- Upright rod that guides a 4.5 kg lid inside an oven at 180 °C. The lid is lifted from below and comes down by its own weight.
- Datum: the oven's floor. The rod stands on an M5 stud that sticks up 10.5 mm.
- It must be fitted and removed from above, inside a box 450 mm square and 405 mm deep.
- A sheet with a 6.3 mm hole lies 348 mm above the floor and steadies the top, by a bought pin with a 6 mm head and a shank 4 mm thick and 3 mm long.
- The lid runs on it by a PTFE bush with an 11 mm bore. The bush moves between heights of 2 and 327 mm.
- Steam; no lubricant.
- 40 needed a year.

The bush needs a smooth, straight, rustproof rod, so I start from 304 bar, saw it to 347 mm and grind it to 10 mm. That leaves 1 mm of play in the bush, which a lid guided by two rods needs when the oven grows with heat.

The lower end has an M5 thread 13 mm deep, so the rod seats on the floor before the stud bottoms. Nobody can get a spanner down there, so the two flats, 8 mm apart, are milled near the top, from 332 to 342 mm. They also lie above the bush's highest point, and it never runs over their edges.

A 3.98 mm hole in the top holds the pin by a press fit. The rod ends about 1 mm under the steadying sheet, so only the pin touches it. Both ends have a 0.3 mm chamfer.

CAD program (OpenSCAD, mm):

```openscad
// Lid guide. Screws onto a stud of the oven's floor by its flats, from above. A tapered pin in its top finds a hole in the baffle.

$fn = 96;

PITCH = 0.8;  // M5
CORE = 4.2;
SHAFT_LEAD_IN = 0.3;
FLAT = 1;
FLAT_W = 10;
PIN_HOLE = 3.98;
PIN_SOCKET = 6;
AIR_GUIDE_H = 347;
LID_GUIDE_D = 10;
LID_GUIDE_L = AIR_GUIDE_H;
LID_GUIDE_FLATS = LID_GUIDE_L - FLAT_W;
eps = 0.01;

// Flat-bottomed hole, down from z = 0.
module hole(d, depth) {
    translate([0, 0, -depth])
        cylinder(d = d, h = depth + eps);
}

// Tapped hole, its core drilled three pitches deeper.
module blind_thread(d, depth) {
    hole(d, depth);
    hole(CORE, depth + 3 * PITCH);
}

// Round bar with a chamfer at both ends.
module shaft(r, l, c) {
    rotate_extrude()
        polygon([[0, 0], [r - c, 0], [r, c], [r, l - c], [r - c, l], [0, l]]);
}

r = LID_GUIDE_D / 2;

difference() {
    shaft(r, LID_GUIDE_L, SHAFT_LEAD_IN);

    for (s = [-1, 1])
        translate([s * (r - FLAT + FLAT_W / 2), 0, LID_GUIDE_FLATS])
            cube([FLAT_W, LID_GUIDE_D, FLAT_W], center = true);

    mirror([0, 0, 1])
        blind_thread(5, 13);

    translate([0, 0, LID_GUIDE_L])
        hole(PIN_HOLE, PIN_SOCKET);
}
```
